A faucet's diverter shuts off the spout whenever the side spray runs. This is its moving member. Heights are from the underside of its piston, with the spout shut.

- Rubber piston: hub from 1 to 3, with a 3.2 mm hole. An M3 washer, 7 mm across and 0.5 mm thick, lies under the hub. This part must hold both.
- Seat: a 5.5 mm throat whose upper edge is at 33.3, opening at 45 degrees. The part is fitted down through it before piston and washer go on.
- Four guide legs above the seat leave a 9.6 mm circle free.
- End stop at 46.5; travel 2 mm.
- Supply at up to 8.6 bar between piston and seat; the piston, 10 mm across, may pull with all of it.
- Water at 5 to 71 °C, no lubrication.
- 50,000 a year.

Pulled by the piston and pushed by water under its head, this part is a tie rod with a cone on it. I mould it in acetal, lying in the parting face.

The rod is 3 mm thick. At worst the piston pulls 0.86 x 78.5 = 68 N, or about 10 MPa. It ends at 44.5, so it meets the stop after 2 mm.

The head is 9 mm across, with 0.3 mm to the legs all round. Its 45 degree cone matches the seat and centres itself. Fully lifted, it opens about 20 mm², more than the 17 mm² between rod and throat, so the lift does not choke the spout.

A 5 mm collar above the piston still passes the 5.5 mm throat. Below, the moulded end is a plain stud. Once piston and washer are on, it is heat staked to a 5.5 mm head, which clamps the rubber against the collar.

The part in OpenSCAD (millimetres):

```openscad
// Poppet.

$fn = 96;

COVER_H = 13;
SKIRT_H = 10;
HUB_H = 31.5;
RING_H = 1;
END_PLAY = 0.5;
HUB_Z = COVER_H + SKIRT_H + RING_H;
POST_Z = HUB_Z + HUB_H + END_PLAY;
PLUG_L = 10;
PISTON_H = 3;
PISTON_LIP = 1;
PISTON_Z = -0.5;
LEDGE_Z = 30;
HOUSING_H = 3;
THROAT_D = 5.5;
CONE_H = 0.2;
POPPET_D = 9;
POPPET_RIM = 1;
ROD_D = 3;
ROD_COLLAR_D = 5;
LIFT = 2;
BACKING_H = 0.5;
STAKE_D = 5.5;
STAKE_H = 1.4;

rim = LEDGE_Z + HOUSING_H - CONE_H + (POPPET_D - THROAT_D) / 2 - PISTON_Z;
rod_top = POST_Z - PLUG_L - LIFT - PISTON_Z;
stake_top = PISTON_LIP - BACKING_H;

// half section of [radius, height] corners
section = [
    [0, stake_top - STAKE_H],
    [STAKE_D / 2, stake_top - STAKE_H],  // staked over the piston's washer
    [STAKE_D / 2, stake_top],
    [ROD_D / 2, stake_top],
    [ROD_D / 2, PISTON_H],
    [ROD_COLLAR_D / 2, PISTON_H],
    [ROD_COLLAR_D / 2, PISTON_H + PISTON_LIP],
    [ROD_D / 2, PISTON_H + PISTON_LIP],
    [ROD_D / 2, rim - (POPPET_D - ROD_D) / 2],  // the cone shuts the way to the spout
    [POPPET_D / 2, rim],
    [POPPET_D / 2, rim + POPPET_RIM],
    [ROD_D / 2, rim + POPPET_RIM],
    [ROD_D / 2, rod_top],
    [0, rod_top],
];

rotate_extrude() polygon(section);
```
